Seal between a motor body and the cast box where its power cable enters; 10,000 a year. The box is taken off when a cable is changed, and the seal should stay with it. Positions are from the box's middle, x along the shaft.
- It lies in a rebate 1.15 ±0.03 deep round the box's mouth. The box's rim then seats metal to metal on the flat body, except at the tip of the bulge, which reaches past the body's end at x = -19.5.
- Rebate outside: 37.2 x 21.2, with a round bulge of radius 8.1 about (-11.5, 0). Mouth: 34 x 18, bulge radius 6.5.
- Four M2 screws at (-8.5, ±9.3) and (16.2, ±7.5) stay outside the seal. Round them the rebate keeps a radius of 2 and the mouth 3.4.
- Washdown to IP65, some oil, body near 70 °C, or just under 100 °C where the motor isn't bolted to a cooling plate.

Since the rim seats on metal, the rebate alone sets the squeeze, and the sheet's thickness is the main choice. At 1.5 mm it is squeezed by 0.35, or 23%. With a sheet tolerance of ±0.15 and the rebate's ±0.03, that runs from 13 to 32%, so it is never slack.

NBR stands oil and 100 °C. I take it as self-adhesive sheet, with an acrylic adhesive for the heat, so the gasket stays in the box when that comes off. It is cut with a die milled from solid steel. A steel-rule die won't do: it holds only some ±0.25, and where the band is narrowest its rules, 0.7 thick, would have 0.65 of wood between them.

The outline follows the rebate with 0.05 of play, and the inside follows the mouth. That gives a band about 1.55 wide along the sides and 1.35 round the screws. At the tip of the bulge 0.05 of it overhangs the body's end, and the other 1.5 seals. The band passes inside all four screws, so their holes need no seal of their own.

CAD program (CadQuery, mm):

```python
"""Power gasket."""

from math import copysign
import cadquery as cq

HOUSING_FROM = 14
HOUSING_TO = 53
PAD_W = 23
GASKET_T = 1.5
GASKET_PLAY = 0.05
RIM, OUTLET_WALL, REBATE_R, SCREW_RIM_R, SCREW_BOSS_R = 0.9, 2.5, 1.6, 2, 3.4
POWER_LENGTH, POWER_Z = HOUSING_TO - HOUSING_FROM, (HOUSING_TO + HOUSING_FROM) / 2
POWER_SCREW_ROWS = [(25, 9.3), (49.7, 7.5)]  # along the shaft from the motor's mounting face, and off the middle
POWER_SCREWS = [(z - POWER_Z, j * y) for z, y in POWER_SCREW_ROWS for j in (-1, 1)]
POWER_GLAND_Z, GLAND_BOSS_R = 22, 9


def outlet_opening(length, width, screws, boss_at, wall, boss_r, corner_r):
    """What lies inside an outlet's walls and round its screw bosses; boss_at is the place of a gland that stands in a boss."""
    opening = cq.Workplane("XY").rect(length - 2 * wall, width - 2 * wall).extrude(GASKET_T)
    if boss_at:
        opening = opening.union(
            cq.Workplane("XY").center(boss_at, 0).circle(GLAND_BOSS_R - wall).extrude(GASKET_T)
        )
    for x, y in screws:
        if length / 2 - abs(x) < 2 * SCREW_BOSS_R:  # a boss in a corner runs into both walls
            boss = (
                cq.Workplane("XY")
                .center(x + copysign(boss_r, x), y + copysign(boss_r, y))
                .rect(4 * boss_r, 4 * boss_r)
                .extrude(GASKET_T)
                .edges("|Z")
                .fillet(boss_r)
            )
        else:
            boss = (
                cq.Workplane("XY")
                .center(x, y + copysign(boss_r, y))
                .slot2D(4 * boss_r, 2 * boss_r, 90)
                .extrude(GASKET_T)
            )
        opening = opening.cut(boss)
    # in and out again rounds its corners
    return (
        opening.faces(">Z")
        .wires()
        .toPending()
        .offset2D(-corner_r)
        .offset2D(corner_r)
        .extrude(-GASKET_T, combine=False)
    )


POWER_PLAN = (POWER_LENGTH, PAD_W, POWER_SCREWS, POWER_GLAND_Z - POWER_Z)


def outlet_mouth(plan):
    return outlet_opening(*plan, OUTLET_WALL, SCREW_BOSS_R, 1)


def outlet_rebate(plan, play=0):
    """The gasket's bed. It passes inside the screws, so these lie outside the seal."""
    return outlet_opening(*plan, RIM + play, SCREW_RIM_R + play, REBATE_R - play)


plan = POWER_PLAN

result = outlet_rebate(plan, GASKET_PLAY).cut(outlet_mouth(plan))
```
